The bottom of a fast aluminium workboat's starboard hull is flat up to the shoulder, then begins to rise toward the bow. This piece of skin makes the first part of that rise.

Datum: the inboard corner of the flat bottom's fore edge, inside the skin; stations run forward.
- Station 0: meets the flat bottom without a kink. The edge is 1,083 mm wide, measured level, and slopes up outboard at 10°.
- Station 896: the skin has risen 75 mm square to the bottom and climbs at 9.5°. The next plate carries on from there.
- Inboard it meets an upright wall; outboard a side strake, which draws the chine in by 70 mm over this length.
- Frames cross it at stations 0, 220, 435, 650 and 870. The next one forward stands at 1,160, under the next plate's skin.
- Slamming pressure 59 kPa; 80 MPa at most at the frame welds.
- Salt water; welded in; 12 a year.

The slope at both ends and the 75 mm rise fit a single arc: 5,400 mm radius, 900 mm long on the inside. I therefore roll the plate one way only. It needs no stretching or press tool, and the blank can be laser-cut flat, with the curved chine edge already in it.

Slamming sets the thickness. Between the plate's own frames the widest panel is 220 mm. At 4.76 mm the stress at its welded edges is 0.059 × 220² / (2 × 4.76²) = 63 MPa. At 3.04 mm it would be 154 MPa, far over the limit.

The plate's last 26 mm reach into a wider panel, which runs on over the next plate from station 870 to 1,160. Undivided, it puts 0.059 × 290² / (2 × 4.76²) = 109 MPa on the weld at station 870, 29 MPa over the limit. I therefore ask the designer of the bow's frames for one more, at station 1,015: 4.76 mm plate, 100 mm high across the bottom, like the one at 1,160. It halves that panel to 145 mm and brings its stress down to 0.059 × 145² / (2 × 4.76²) = 27 MPa, which leaves the 63 MPa above as the most at this plate's frame welds. The new frame stands wholly on the next plate, so this one keeps its shape and thickness, but it relies on that frame to stay within the limit.

Aluminium 5052-H32 rolls cold, welds well and stands sea water. The thickness lies wholly outside the given surface, so the frames keep their outline. The plate is painted after welding.

The model, in CadQuery:

```python
"""Shoulder bottom starboard: the bottom strake's first rolled plate.

x runs to starboard from the craft's middle, y forward from the transom, z up from the ground; the brief's datum lies at (625, 7350, 540).
"""

import math
import cadquery as cq

T5 = 4.76
INNER_X, KEEL_Z, DECK_Z = 625, 540, 1487
DEADRISE, CHINE_X = 10, 1708
KNUCKLE = (1875, 1107)
BOW_Y, FIRST_ROLL = 7350, 900  # each strake is straight to BOW_Y, then rolled on two radii
BOW_RADII = {"bottom": (5400, 3800), "lower": (4500, 3060)}
FLARE_Y, TIP_X, TIP_Y = 8220, 745, 10050


def sin(angle):
    return math.sin(math.radians(angle))


def cos(angle):
    return math.cos(math.radians(angle))


def tan(angle):
    return math.tan(math.radians(angle))


def heading(a, b):
    return math.degrees(math.atan2(b[1] - a[1], b[0] - a[0]))


def bottom_z(x):
    return KEEL_Z + (x - INNER_X) * tan(DEADRISE)


KEEL, CHINE = (INNER_X, KEEL_Z), (CHINE_X, bottom_z(CHINE_X))
STRAKES = {"bottom": (KEEL, CHINE), "lower": (CHINE, KNUCKLE)}
FLARE = heading((FLARE_Y, INNER_X), (TIP_Y, TIP_X))


def strake_plane(name):
    """x forward, y inward, z up the strake."""
    low, high = STRAKES[name]
    angle = heading(low, high)
    return cq.Plane(origin=(low[0], 0, low[1]), xDir=(0, 1, 0), normal=(cos(angle), 0, sin(angle)))


def arc_point(centre, radius, angle):
    """The point of a roll where the plate has turned by angle."""
    return (centre[0] + radius * sin(angle), centre[1] - radius * cos(angle))


def moulded_hull():
    """The solid that the starboard hull's bottom and lower plates are laid on."""
    end = TIP_Y + 300
    plan = [(INNER_X, 0), (2 * CHINE_X, 0), (2 * CHINE_X, end), (INNER_X + (end - FLARE_Y) * tan(FLARE), end), (INNER_X, FLARE_Y)]
    hull = cq.Workplane("XY").polyline(plan).close().extrude(DECK_Z)
    for name, (first, second) in BOW_RADII.items():
        roll = math.degrees(FIRST_ROLL / first)
        easy = (BOW_Y, first)
        tight = (BOW_Y + (first - second) * sin(roll), first - (first - second) * cos(roll))
        tight_end = arc_point(tight, second, roll + 65)
        inside = (
            cq.Workplane(strake_plane(name))
            .moveTo(-10, 0)
            .lineTo(BOW_Y, 0)
            .threePointArc(arc_point(easy, first, roll / 2), arc_point(easy, first, roll))
            .threePointArc(arc_point(tight, second, roll + 32.5), tight_end)
            .lineTo(-10, tight_end[1])
            .close()
            .extrude(2 * CHINE_X, both=True)
        )
        hull = hull.intersect(inside)
    return hull


# the bottom's first roll is the lowest of the rolled faces
face = moulded_hull().faces("%CYLINDER").faces("<Z").val()

result = cq.Workplane(obj=face.thicken(T5))
```
